We need the side support for a drone's nose camera, one on each side, so 4,000 a year. It stands upright between two flat decks whose facing surfaces are 25 mm apart, and it should need no screws of its own to the decks.

Take y toward the tail and z up from the lower deck, with the camera's tilt axis at y = 0, z = 14.7. The lower deck has slots 2.8 x 4.6 at y = 10 and 24; the upper one at y = 15, 21 and 27. The lower deck is 3 thick, the upper 2. Beside the camera the upper deck ends 1.8 ahead of the axis, the lower one 9.5.

The camera is 19 wide and has an M2 thread on the axis and another 5 behind it. It must tilt from level to 40° upward, stop at both ends, and stay where the pilot sets it. Its lens reaches 11 ahead of the axis and should be shielded from knocks. The camera weighs about 8 g, and the plates take no flight loads.

With no flight loads, weight and cost choose the material: phenolic laminate at half the density of aluminium, routed from 2.5 mm sheet.

Four tabs, 3.3 mm wide and 1.8 mm high, drop into the decks' slots, and the decks hold the plate captive. Each tab has a 2.2 mm relief on either side, as a round cutter would leave a radius there and the shoulders wouldn't seat.

A 2.2 mm hole takes the pivot screw. When it is tightened, the plate presses on the camera's side and friction holds the tilt. A set screw in the second thread runs in a 2.2 mm slot, curved at 5 mm radius over 40°, whose ends stop the camera.

The front edge stands 13.5 mm ahead of the axis, 2.5 mm past the lens when it looks level. It runs straight down from 3 mm above the axis to 7.5 mm below, and only then slopes back to the foot. If it sloped back from the axis, the lower rim of a level lens would stand about 7.5 mm out from it, open to knocks. Tilted by about 29°, that rim, 6 mm off the lens's centre line, swings out to √(11² + 6²) = 12.5 mm ahead of the axis, so the edge is still 1 mm past the rim at its furthest. At full tilt the lens's upper rim comes about level with the plate's top edge. A window behind the camera saves weight.

The model, in CadQuery:

```python
"""Camera plate. Drawn flat: its x is the aircraft's y, its y the height.

The tilt axis lies at (-76, 20.2), the lower deck's upper face at y = 5.5.
"""

import math
import cadquery as cq

NOSE_T = 2.5
BOTTOM_T = 3
TOP_T = 2
CHEEK_T = 2.5
LONG_POST = 25
Z_BOTTOM = NOSE_T
Z_DECK = Z_BOTTOM + BOTTOM_T
Z_TOP = Z_DECK + LONG_POST
Z_PAD = Z_TOP + TOP_T
M2_CLEAR = 2.2
CAMERA_Y, CAMERA_Z, CAMERA_TILT = -76, 20.2, 40
STOP_R = 5  # two set screws, run home in the camera as pins, travel in curved slots about the pivot
TAB_W = 3.3
TAB_H = 1.8
RELIEF_D = 2.2
TOP_SLOTS_Y, FOOT_TABS_Y = (-61, -55, -49), (-66, -52)
CHEEK_OUTLINE = [(-82.5, Z_DECK, 0.8), (-46, Z_DECK, 0.8), (-51, 18, 8), (-44, Z_TOP, 0.8), (-78.3, Z_TOP, 0), (-78.3, Z_PAD, 0.5), (-87, 30.5, 9), (-89.5, 23.5, 1), (-89.5, 12, 1.5)]  # the upright front edge stays 1 ahead of the lens's lower rim as it swings
CHEEK_WINDOW = [(-67, 9.5, 2), (-52, 9.5, 2), (-55, 18, 4), (-51, 26.5, 2), (-67, 26.5, 2)]


def outline(corners):
    """A closed wire from corners (x, y, radius): straight sides and tangent arcs."""
    turns = []
    for before, (x, y, r), after in zip([corners[-1], *corners], corners, [*corners[1:], corners[0]]):
        at = cq.Vector(x, y)
        back, on = (cq.Vector(*before[:2]) - at).normalized(), (cq.Vector(*after[:2]) - at).normalized()
        half = back.getAngle(on) / 2
        run = r / math.tan(half)
        turns.append((at + back * run, at + (back + on).normalized() * (r / math.sin(half) - r), at + on * run) if r else (at, None, at))
    last = turns[-1][2]
    wire = cq.Workplane("XY").moveTo(last.x, last.y)
    for start, middle, end in turns:
        wire = wire.lineTo(start.x, start.y)
        if middle is not None:
            wire = wire.threePointArc((middle.x, middle.y), (end.x, end.y))
    return wire.close()


def about_pivot(radius, angle):
    """The point at this radius and angle (degrees) about the tilt axis."""
    a = math.radians(angle)
    return CAMERA_Y + radius * math.cos(a), CAMERA_Z + radius * math.sin(a)


tabs = [(y, Z_TOP) for y in TOP_SLOTS_Y[::2]] + [(y, Z_DECK) for y in FOOT_TABS_Y]
beside = (TAB_W + RELIEF_D) / 2
reliefs = [(y + way * beside, z) for y, z in tabs for way in (1, -1)] + [(CHEEK_OUTLINE[4][0] + RELIEF_D / 2, Z_TOP)]

inner, outer = STOP_R - M2_CLEAR / 2, STOP_R + M2_CLEAR / 2
stop_slot = (
    cq.Workplane("XY")
    .moveTo(*about_pivot(outer, 0))
    .threePointArc(about_pivot(outer, -CAMERA_TILT / 2), about_pivot(outer, -CAMERA_TILT))
    .tangentArcPoint(about_pivot(inner, -CAMERA_TILT), relative=False)
    .threePointArc(about_pivot(inner, -CAMERA_TILT / 2), about_pivot(inner, 0))
    .tangentArcPoint(about_pivot(outer, 0), relative=False)
    .close()
    .extrude(CHEEK_T)
)

plate = (
    outline(CHEEK_OUTLINE)
    .extrude(CHEEK_T)
    .union(cq.Workplane("XY").pushPoints(tabs).rect(TAB_W, 2 * TAB_H).extrude(CHEEK_T))
    .cut(cq.Workplane("XY").pushPoints(reliefs).circle(RELIEF_D / 2).extrude(CHEEK_T))  # reliefs, so that the shoulders seat
    .cut(outline(CHEEK_WINDOW).extrude(CHEEK_T))
    .cut(stop_slot)
    .cut(cq.Workplane("XY").center(CAMERA_Y, CAMERA_Z).circle(M2_CLEAR / 2).extrude(CHEEK_T))
)

result = plate
```
